- Holds five weeding tines behind a bracket and sets their height.
- Datum: on the centre line of the plate's front face, 2 mm below the bracket's upper bolt, with the plate at its upper setting; x right, z up.
- Bracket: flat, 60 wide, against the front face, with two M8 bolts at z = 2 and −17. The plate must slide down 34 mm on them and clamp anywhere.
- Tines: Ø3.5 spring wire on the front face, shanks at x = −38, −19, 0, 19 and 38. Each is held by an M6 bolt 6 mm to the right of its shank, at z = −85, and must not swing sideways.
- Tips: 355 mm below the datum. About 3.5 N of rearward drag each, and 25 N on one that meets a stone.
- Room: 65 mm either side, for the crop.
- Wet soil splashes it, and the tines rub on it. 500 a year.

The tines and the sliding bracket would rub through paint or zinc, so the plate is bare 304, laser cut, folded and tumbled.

At 2 mm the sheet alone would be limp. Side flanges 13 mm deep stiffen it, folded back, away from the bracket and tines. Overall it is 114 mm wide.

One central slot takes both bolts. The bolts span 19 mm, the travel is 34 and the shank 8, so it is 61.2 mm long. It ends at z = 40, and a crown rising to 47 closes the sheet above it.

One bolt alone would let a tine pivot. The lower edge is therefore folded forward as a lip, with five notches 4 mm wide. They hold each 3.5 mm wire about 40 mm below its bolt, with a quarter millimetre of play each side. Drag presses the wires back against the plate itself. Two narrow slots stand at x = ±30.

The model, in FreeCAD:

```python
"""Head plate."""

import math

import FreeCAD as App
import Part
from FreeCAD import Vector

CLEAR = {3: 3.4, 4: 4.5, 5: 5.5, 6: 6.6, 8: 9, 10: 11}  # clearance holes, ISO 273 medium
SIDES = (1, -1)  # right, left
PLATE_T, PLATE_HALF, PLATE_FLANGE, PLATE_LOW, PLATE_SHOULDER = 2, 57, 13, -127, 30
CROWN, CROWN_HALF, CROWN_FOOT = 47, 16, 40
DEPTH, SIGHT_X, SIGHT_SLOT = 34, 30, (-34, 16, 3.5)  # the plate slides down by DEPTH
PLATE_BOLTS, LIP_HALF, LIP_L, LIP_NOTCH = (2, -17), 49, 12, 4
TINES_X, TINE_BOLT_Z = [k * 19 for k in range(-2, 3)], -85
TINE_HOOK = 6
Z = Vector(0, 0, 1)


def folded(t, r, *corners):
    """Section of a sheet t thick, bent to the inside radius r. It lies left of the line through the corners."""
    near = [Vector(x, y, 0) for x, y in corners]
    ways = [(b - a).normalize() for a, b in zip(near, near[1:])]
    lefts = [Z.cross(w) for w in ways]
    mitres = [lefts[0], *((a + b) / (1 + a.dot(b)) for a, b in zip(lefts, lefts[1:])), lefts[-1]]
    far = [p + m * t for p, m in zip(near, mitres)]
    outside = [a.cross(b).z > 0 for a, b in zip(ways, ways[1:])]
    near_radii = [0, *(r + t * k for k in outside), 0]
    far_radii = [0, *(r + t * (not k) for k in outside), 0]
    there = [(p.x, p.y, q) for p, q in zip(near, near_radii)]
    back = [(p.x, p.y, q) for p, q in zip(far, far_radii)][::-1]
    return outline(0, *there, *back)


def outline(radius, *corners):
    """A polygon with round corners; a corner's third number is a radius of its own."""
    points = [Vector(c[0], c[1], 0) for c in corners]
    bends = []  # start, middle and end of each corner's arc
    for i, (p, c) in enumerate(zip(points, corners)):
        r = c[2] if len(c) > 2 else radius
        into = (p - points[i - 1]).normalize()
        out = (points[(i + 1) % len(points)] - p).normalize()
        half = into.getAngle(out) / 2
        start = p - into * (r * math.tan(half))
        middle = p + (out - into).normalize() * (r / math.cos(half) - r)
        end = p + out * (r * math.tan(half))
        bends.append((r, start, middle, end))
    edges = []
    for i, (r, start, middle, end) in enumerate(bends):
        if r:
            edges.append(Part.Arc(start, middle, end).toShape())
        edges.append(Part.LineSegment(end, bends[(i + 1) % len(bends)][1]).toShape())
    return Part.Face(Part.Wire(edges))


def slot(x, y, z, length, width, depth):
    """An upright slot round (x, z), length overall, that runs from y towards -y."""
    r, h = width / 2, (length - width) / 2
    a, b = Vector(x + r, y, z + h), Vector(x - r, y, z + h)
    c, d = Vector(x - r, y, z - h), Vector(x + r, y, z - h)
    edges = [
        Part.Arc(a, Vector(x, y, z + h + r), b).toShape(),
        Part.LineSegment(b, c).toShape(),
        Part.Arc(c, Vector(x, y, z - h - r), d).toShape(),
        Part.LineSegment(d, a).toShape(),
    ]
    return Part.Face(Part.Wire(edges)).extrude(Vector(0, -depth, 0))


low = PLATE_LOW + 4 * PLATE_T

# face and side flanges
face = folded(PLATE_T, PLATE_T, (PLATE_HALF, -PLATE_FLANGE), (PLATE_HALF, 0), (-PLATE_HALF, 0), (-PLATE_HALF, -PLATE_FLANGE))
face = face.translated(Vector(0, 0, low)).extrude(Vector(0, 0, PLATE_SHOULDER - low))

# crown
crown = outline(10, (-CROWN_FOOT, PLATE_SHOULDER, 0), (CROWN_FOOT, PLATE_SHOULDER, 0), (CROWN_HALF, CROWN), (-CROWN_HALF, CROWN))
crown = crown.rotated(Vector(0, 0, 0), Vector(1, 0, 0), 90).extrude(Vector(0, -PLATE_T, 0))

# lip, whose notches keep the tines in line
lip = folded(PLATE_T, PLATE_T, (-PLATE_T, low), (-PLATE_T, PLATE_LOW), (LIP_L - PLATE_T, PLATE_LOW))
lip = lip.rotated(Vector(0, 0, 0), Vector(1, 1, 1), 120)  # x to y, y to z
lip = lip.translated(Vector(-LIP_HALF, 0, 0)).extrude(Vector(2 * LIP_HALF, 0, 0))

plate = face.fuse([crown, lip]).removeSplitter()

cuts = [slot(x, LIP_L, PLATE_LOW, 4 * PLATE_T + 2 * LIP_NOTCH - 2, LIP_NOTCH, LIP_L + PLATE_T) for x in TINES_X]
cuts.append(slot(0, 0, (sum(PLATE_BOLTS) + DEPTH) / 2, PLATE_BOLTS[0] - PLATE_BOLTS[1] + DEPTH + 8.2, CLEAR[8], PLATE_T))
for k in SIDES:
    cuts.append(slot(k * SIGHT_X, 0, sum(SIGHT_SLOT[:2]) / 2, SIGHT_SLOT[1] - SIGHT_SLOT[0] + SIGHT_SLOT[2], SIGHT_SLOT[2], PLATE_T))
for x in TINES_X:
    cuts.append(Part.makeCylinder(CLEAR[6] / 2, PLATE_T, Vector(x + TINE_HOOK, 0, TINE_BOLT_Z), Vector(0, -1, 0)))

result = plate.cut(cuts)
Part.show(result)
```
